Four posts carry the upper body of a food delivery robot above its base. A laser scanner looks out between them, so they must hide little and reflect little.
- Gap to bridge: 75 mm, between a 3 mm plate below and a 4 mm deck above. Both have 9 mm holes on the post's axis for M8 x 16 screws.
- Post positions: a rectangle of 219 x 350 mm.
- Scanner axis: 181 mm from the front posts, 319 mm from the rear ones. No post may hide more than 7 degrees.
- Load on all four: 58 kg of body and payload, and 93 N forward in a stop, acting 400 mm above the deck.
- The cover and its seal round each post are cut to suit the post.
- Spilled drinks and mopping. 6,000 a year.

Strength asks little here. A quarter of the stopping force, 23 N at the top of a 75 mm post, bends it by 1.7 N m, about 2 MPa at the threaded end. Tipping adds 93 x 0.4/(2 x 0.219) = 85 N along it. The joint and the view decide.

I take 20 mm round bar. It leaves 6 mm of steel round the M8 thread and a broad face on each plate, and at 181 mm it hides 6.3 degrees. A round post hides the same from every side and is easy to seal.

Both ends have M8 threads 18 mm deep. The screws reach 12 to 13 mm into them. The ends are faced to length and chamfered 0.5 mm, so all four posts hold the deck level.

At 6,000 a year this is plain lathe work, so free-cutting steel suits it. The post is plated with 8 micrometres of zinc-nickel under a black passivate, since bright steel would throw glare into the scanner. Plain blackening is dark too, but it doesn't stand up to spilled drinks and mopping: it is only about a micrometre of oxide with oil in it, and once the oil is washed out the post rusts. The plating takes up to 4 x 0.008 = 0.03 mm off the pitch diameter of the M8 threads, so they are tapped with room for it and gauged after plating.

The part in build123d (millimetres):

```python
"""Slot post."""

from build123d import *

UPPER_Z, UPPER_T = 186, 3
UPPER_TOP = UPPER_Z + UPPER_T
POST_D, POST_M, POST_THREAD = 20, 8, 18  # black zinc-nickel, 8 micrometres; threads gauged after plating
END_CHAMFER = 0.5
DECK_Z = 264
LOW = (Align.CENTER, Align.CENTER, Align.MIN)


def tap_drill(thread):
    return {3: 2.5, 4: 3.3, 5: 4.2, 6: 5, 8: 6.8, 10: 8.5}[thread]


d = POST_D
length = DECK_Z - UPPER_TOP
thread = POST_M
deep = POST_THREAD

with BuildPart() as bar:
    Cylinder(d / 2, length, align=LOW)
    chamfer(bar.edges().filter_by(GeomType.CIRCLE), END_CHAMFER)
    with Locations(*[Plane(f) for f in bar.faces().filter_by(Axis.Z)]):
        Hole(thread / 2, deep)
        Hole(tap_drill(thread) / 2, deep + 4)

result = bar.part
```
